We need a plate that joins a small gearmotor to a nylon mount in a prosthetic hand and takes the end thrust of the worm on the motor's shaft.

Everything is measured from the worm's axis. The motor's face is 12 × 10 mm, the 12 mm along y. It has a 4 mm boss in the middle, 0.7 mm high, and M1.6 threads at y = ±4.5, for countersunk screws 4 mm long. The mount takes 1.6 mm thread-forming screws, countersunk, at y = ±8, driven from the motor's side with the motor already fitted.

On the mount's side a steel shim, 6 mm outside, turns with the worm against the plate and presses on it with up to 40 N. No screw head may stand proud on that side. The worm must be centred on the motor. One per hand: 100 a year.

The plate is also a bearing face, so it is brass: the steel shim runs on it without seizing. It is laser-cut from 2 mm C260 sheet, as a plain 10 × 21 mm rectangle with 2 mm corners, no wider than the motor's face.

The middle hole is reamed to 4.05 mm for the motor's boss, which centres the worm. It still leaves a ring of about 1 mm for the shim.

The two pairs of screws come from opposite sides. Those of the motor are countersunk in the worm's side, so nothing stands proud there. Those into the mount are countersunk in the motor's side, at 8 mm, where their heads just clear the motor and a driver reaches them.

Between those screws the plate bends under the thrust: 40 × 16 / 4 = 160 N mm. Across the middle hole that gives 40 MPa, which is little for brass. Were the plate as narrow all along as it is there, with a second moment of 5.95 × 2³ / 12 = 4.0 mm⁴, it would bow by 40 × 16³ / (48 × 110,000 × 4.0) = 0.008 mm, so 2 mm is also stiff enough to keep the worm's end play.

The model, in CadQuery:

```python
"""Worm plate. The motor stands on its top."""

import cadquery as cq

SMALL_SINK = (1.8, 0.7)
SHEET = 2  # the plate's thickness
MOTOR_HOLES = 9
MOTOR_PILOT = 4.05
WORM_PLATE, WORM_PLATE_SCREW = (10, 21), 8

SINK_MOUTH = SMALL_SINK[0] + 2 * SMALL_SINK[1]

plate = (
    cq.Workplane("XY")
    .box(*WORM_PLATE, SHEET, centered=(True, True, False))
    .edges("|Z")
    .fillet(2)
    .faces(">Z")
    .workplane(origin=(0, 0, SHEET))
    .hole(MOTOR_PILOT)
)

# the motor's screws, sunk into the underside
plate = (
    plate.faces("<Z")
    .workplane(origin=(0, 0, 0))
    .pushPoints([(0, side * MOTOR_HOLES / 2) for side in (-1, 1)])
    .cskHole(SMALL_SINK[0], SINK_MOUTH, 90)
)

# the plate's own screws, sunk into the top
plate = (
    plate.faces(">Z")
    .workplane(origin=(0, 0, SHEET))
    .pushPoints([(0, side * WORM_PLATE_SCREW) for side in (-1, 1)])
    .cskHole(SMALL_SINK[0], SINK_MOUTH, 90)
)

result = plate
```
